What touches the block is up to you. The gripper of a classroom robot lifts cubes of 30 and 40 mm, up to 100 g, between two fingers, and the slippery fingers need a gripping surface that a technician can replace by hand.

Each finger is 7.7 mm thick and ends in a flat with a groove across its whole thickness. The groove is 3.4 mm wide at its mouth, 4.4 mm at 1.2 mm depth, and 1.9 mm deep. From the groove's middle the flat runs 9.9 mm towards the pivot and 6.2 mm to the tip. Beyond the tip there is free space.

At the lowest position the finger's underside is 17.5 mm above the floor, and the pad has to bear fully on a 30 mm cube standing there.

The squeeze is 1.6 N at each finger, up to 5 N at stall. Two per robot, 4,000 a year.

Two pads at 1.6 N must hold 1 N, so the friction has to reach 0.98 / (2 × 1.6) = 0.31. TPE should give that with some reserve. It also lets the pad snap on without glue.

A ridge on the back has the groove's own section. Its widest part is 0.5 mm a side wider than its neck, little enough for the soft piece to be pushed in, and to be stripped off the mould's core without a slide. Lips 1.5 mm deep reach over both edges of the finger and stop the pad from sliding along the groove.

The pad is 11.2 mm high, centred on the finger, so at the lowest position it spans 16 to 27 mm above the floor, all of it on a 30 mm cube. It is 17.5 mm long and reaches 1.8 mm past the tip, so the hard end doesn't touch first. The front has two low crests, about 2.1 mm thick, that bear on the cube on either side of a shallow hollow.

CAD program (CadQuery, mm):

```python
"""Finger pad. Its back lies on y = 0, and +x points to the finger's tip. The groove's middle is at x = 2.5, the middle of the finger's thickness at z = 0."""

import cadquery as cq

FINGER_H = 7.7

pad = (
    cq.Workplane("XY")
    .polyline([(-7, 0), (10.5, 0), (10.5, -1.5), (6.5, -2.2), (1.5, -1.2), (-4, -2.2), (-7, -1.5)])
    .close()
    .extrude(5.6, both=True)
)
for u, v, radius in [(10.5, -1.5, 0.6), (6.5, -2.2, 4), (1.5, -1.2, 6), (-4, -2.2, 3), (-7, -1.5, 0.6)]:
    pad = pad.edges("|Z").edges(cq.selectors.NearestToPointSelector((u, v, 0))).fillet(radius)

pad = pad.intersect(cq.Workplane("XY").box(17.5, 8, 11.2).edges("|Y").fillet(2).translate((1.75, 0, 0)))

# snaps into the finger's dovetail
pad_key = (
    cq.Workplane("XY", origin=(2.5, 0, 0))
    .polyline([(1.7, -0.2), (1.7, 0.6), (2.2, 1.2), (1.7, 1.9), (-1.7, 1.9), (-2.2, 1.2), (-1.7, 0.6), (-1.7, -0.2)])
    .close()
    .extrude(FINGER_H / 2, both=True)
)
pad = pad.union(pad_key)

# lips over the finger's edges
lips = (
    cq.Workplane("XZ")
    .pushPoints([(-3.25, s * (FINGER_H / 2 + 0.75)) for s in (1, -1)])
    .rect(4.5, 1.5)
    .extrude(-1.5)
    .edges("|Y")
    .fillet(0.5)
)
pad = pad.union(lips)

result = pad
```
